Please design the right-hand beam for one section of a robot's floor track. We need 450 a year; all are alike.

Datum: track centreline x = 0, floor z = 0, the section's near end y = 0. The section is 2,880 long. Foot plates carry the beam at z = 40, every 720 from y = 360. Cross tubes butt against it at x = 180. A welded rail strip lies on it at x = 280, a rack strip at z = 240.

Screws that must find thread in it:
- rail: M8 at z = 188, every 40 from y = 20, reaching 8 past the strip
- rack: M8 at x = 207, every 120 from y = 60, reaching 10
- inner splice plates: M12 at z = 100 and 180, 55 and 115 from each end
- cable tray below, used on one section in three: M6 at x = 205 and 255, y = 1,882 and 2,188

One guide block can press down with 23 kN, 80 mm outside the beam's middle. Dry hall; it will be welded.

The load acts beside the beam, so it twists as well as bends. A closed box suits that. The strips and feet leave 100 x 200 mm, and a standard S355 tube of that size with a 10 mm wall fills it.

Between two feet, 23 kN gives 23,000 x 720 / 4 = 4.1 kN m, or 16 MPa on a section modulus of 262,000 mm³. It sags about 0.03 mm. The twist of 23,000 x 80 N mm adds 5 MPa of shear. Strength alone would allow a thinner wall. The 10 mm are there for the threads: M8 gets at least its own diameter, and M12 gets 10 mm without nuts inside a closed tube.

The tube is sawn to length, and the splice and tray holes are drilled and tapped through one wall. The rail and rack holes wait until the strips are welded on and milled. Each is then drilled and tapped in one pass through strip and wall: tapped apart, the two threads would not meet, and the screw would jam. S355 welds readily to strips and feet. Every beam gets the tray's four holes, so one piece serves all three sections.

CAD program (CadQuery, mm):

```python
"""Right beam. The origin is the middle of its near end: x = 230, y = 0, z = 140 from the brief's datum."""

import cadquery as cq

SECTION, SECTIONS, BED_START = 2880, 3, -3250  # near end
SECTION_STARTS = [BED_START + k * SECTION for k in range(SECTIONS)]
BEAM_W, BEAM_H, BEAM_WALL, BEAM_CORNER, BEAM_X, BEAM_Z = 100, 200, 10, 15, 230, 140
SPLICE_HOLES = [(y, z) for y in (55, 115, SECTION - 115, SECTION - 55) for z in (-40, 40)]
RAIL_PITCH = 40
RAIL_Z = 188
RACK_BACK = 196
RACK_HOLE_X = 11
RACK_HOLE_PITCH = 120
TRAY_Y = 1665
TRAY_W = 270
TRAY_LIP = 30

bore = (
    cq.Workplane("XZ")
    .rect(BEAM_W - 2 * BEAM_WALL, BEAM_H - 2 * BEAM_WALL)
    .extrude(-SECTION)
    .edges("|Y")
    .fillet(BEAM_CORNER - BEAM_WALL)
)
beam = (
    cq.Workplane("XZ")
    .rect(BEAM_W, BEAM_H)
    .extrude(-SECTION)
    .edges("|Y")
    .fillet(BEAM_CORNER)
    .cut(bore)
)

# The rail's threads run on from the strip through the outer wall, the splices' are in the inner
rail_taps = (
    cq.Workplane("YZ", origin=(BEAM_W / 2, 0, RAIL_Z - BEAM_Z))
    .pushPoints([(y, 0) for y in range(RAIL_PITCH // 2, SECTION, RAIL_PITCH)])
    .circle(8 / 2)
    .extrude(-BEAM_WALL)
)
splice_taps = (
    cq.Workplane("YZ", origin=(-BEAM_W / 2, 0, 0))
    .pushPoints(SPLICE_HOLES)
    .circle(12 / 2)
    .extrude(BEAM_WALL)
)
rack_taps = (
    cq.Workplane("XY", origin=(RACK_BACK + RACK_HOLE_X - BEAM_X, 0, BEAM_H / 2))
    .pushPoints([(0, y) for y in range(RACK_HOLE_PITCH // 2, SECTION, RACK_HOLE_PITCH)])
    .circle(8 / 2)
    .extrude(-BEAM_WALL)
)
tray_taps = (
    cq.Workplane("XY", origin=(0, TRAY_Y - SECTION_STARTS[1], -BEAM_H / 2))
    .rarray(50, TRAY_W + TRAY_LIP + 6, 2, 2)
    .circle(6 / 2)
    .extrude(BEAM_WALL)
)

result = beam.cut(rail_taps).cut(splice_taps).cut(rack_taps).cut(tray_taps)
```
